Staff push and pull a switched-off robot by this part, which runs round the back of its body, 1,028 mm above the floor. The body is a cylinder of 202 mm radius; at 107° from the front on each side two flat round metal seats, 10 mm across, lie level with its skin, 7 mm ahead of that point and 13 mm behind it, with an M5 thread beneath each. The robot tips before a hand force reaches much more than 90 N, so that is the working load. Gloved fingers must fit behind the bar, nothing may reach beyond 300 mm from the body's axis, and the surface is wiped with disinfectant. When the robot backs into something, the rubber safety edge near the floor must touch first: it reaches 260 mm from the axis, and the robot stops within its depth of 10 mm. One per robot, 300 a year.

A bar bent in one piece has no joints to trap dirt. I take 25 × 8 mm flat bar in 6063-T6 with 2 mm rounded edges, and powder coat it white.

- The bow follows a 246 mm radius. That leaves 40 mm between bar and body for gloved fingers, and the outside reaches 250 mm, where the safety edge's depth ends. A 258 mm radius would give the fingers 52 mm, but its outside would reach 262 mm. This is 2 mm beyond the safety edge, so the bar would hit a wall first and the edge wouldn't stop the robot.
- Flat feet, 66 mm long, lie on the seats, with 5.5 mm holes for the M5 screws. The round body curves away behind them, by 4.4 mm at their front ends, and a cloth can't clean that gap, so I close it with a bead of neutral-cure silicone round each foot. The bead is cut when the bar comes off, and laid anew afterwards. Its grip on the body's fluoropolymer paint must be tried first, with a primer if it peels. The bar's two ends lie at hand height, where sharp edges could cut, so they are rounded by 1.9 mm before coating.
- Each side bends outward by 40° and then back into the bow. The bends are 28 mm inside, 3.5 times the thickness. That stretches the outer face by 8/64 = 12.5 %, near the limit of this temper, so the first bars must be checked for cracks.
- Treated as a beam on two supports 394 mm apart, 90 N gives 8.9 N m. On a section modulus of 25 × 8²/6 = 267 mm³ that is 33 MPa, far below yield.

The part in build123d (millimetres), without the silicone beads:

```python
"""Handle. The origin lies on the body's axis at the bar's mid-height, 1,028 mm above the floor; the front is -y, and azimuths run from there toward +x."""

import math
from build123d import *

BODY_R = 202
HANDLE_H = 25
HANDLE_T = 8
HANDLE_ROUND = 2
HANDLE_R = 246  # the outside stays 10 behind the safety edge's face
HANDLE_BEND = 32
HANDLE_AZ, HANDLE_FOOT, HANDLE_KICK, HANDLE_SCREWS = 107, (42, 24), 40, (-7, 13)
CLEAR = {2.9: 3.2, 3: 3.4, 3.5: 3.8, 4: 4.5, 5: 5.5, 6: 6.6, 8: 8.5, 10: 10.5}
UP = (0, 0, 1)
FRONT = (0, -1, 0)
SIDES = (-1, 1)


def sin(degrees):
    return math.sin(math.radians(degrees))


def cos(degrees):
    return math.cos(math.radians(degrees))


def around(azimuth, r=0, z=0):
    """A place at that azimuth, whose -y points outward."""
    return Rot(0, 0, azimuth) * Pos(0, -r, z)


def aim(point, direction):
    """A place whose z points in that direction."""
    return Plane(origin=point, z_dir=direction).location


def handle_path():
    """Half the handle, from its end: the foot, a bend outward, a straight, a bend back, and the angle of the bow to the middle."""
    kick = Vector(BODY_R + HANDLE_T / 2 + HANDLE_BEND, HANDLE_FOOT[1])  # centre of the first bend: radial, along the foot
    way, left = Vector(sin(HANDLE_KICK), cos(HANDLE_KICK)), Vector(-cos(HANDLE_KICK), sin(HANDLE_KICK))
    start = kick + left * 2 * HANDLE_BEND
    straight = -start.dot(way) + math.sqrt(start.dot(way) ** 2 - start.length ** 2 + (HANDLE_R - HANDLE_BEND) ** 2)
    centre = start + way * straight
    turn = math.degrees(math.atan2(centre.Y, centre.X))
    return sum(HANDLE_FOOT), straight, HANDLE_KICK + turn, 180 - HANDLE_AZ - turn


HANDLE_PLACES = [around(s * HANDLE_AZ) for s in SIDES]
HANDLE_HOLES = [place * aim((s * t, -BODY_R - HANDLE_T, 0), FRONT) for s, place in zip(SIDES, HANDLE_PLACES) for t in HANDLE_SCREWS]

# A bead of silicone, which isn't drawn, closes the gap between each foot and the round body
foot, straight, back, bow = handle_path()
end = HANDLE_PLACES[1] * Pos(-HANDLE_FOOT[0], -BODY_R - HANDLE_T / 2)
along = Vector(1, 0, 0).rotate(Axis.Z, HANDLE_AZ)
with BuildPart() as handle:
    with BuildLine() as path:
        run = Line(end.position, end.position + along * foot)
        run = JernArc(run @ 1, run % 1, HANDLE_BEND, -HANDLE_KICK)
        run = Line(run @ 1, run @ 1 + run % 1 * straight)
        run = JernArc(run @ 1, run % 1, HANDLE_BEND, back)
        JernArc(run @ 1, run % 1, HANDLE_R, bow)
    with BuildSketch(Plane(origin=end.position, x_dir=UP, z_dir=along)):
        RectangleRounded(HANDLE_H, HANDLE_T, HANDLE_ROUND)
    sweep(path=path.line)
    fillet(handle.faces().sort_by(Axis.Y)[0].edges(), HANDLE_ROUND - 0.1)  # the cut end; just under the corners' own radius
    mirror(about=Plane.YZ)
    with Locations(*HANDLE_HOLES):
        Hole(CLEAR[5] / 2, 2 * HANDLE_T)

result = handle.part
```
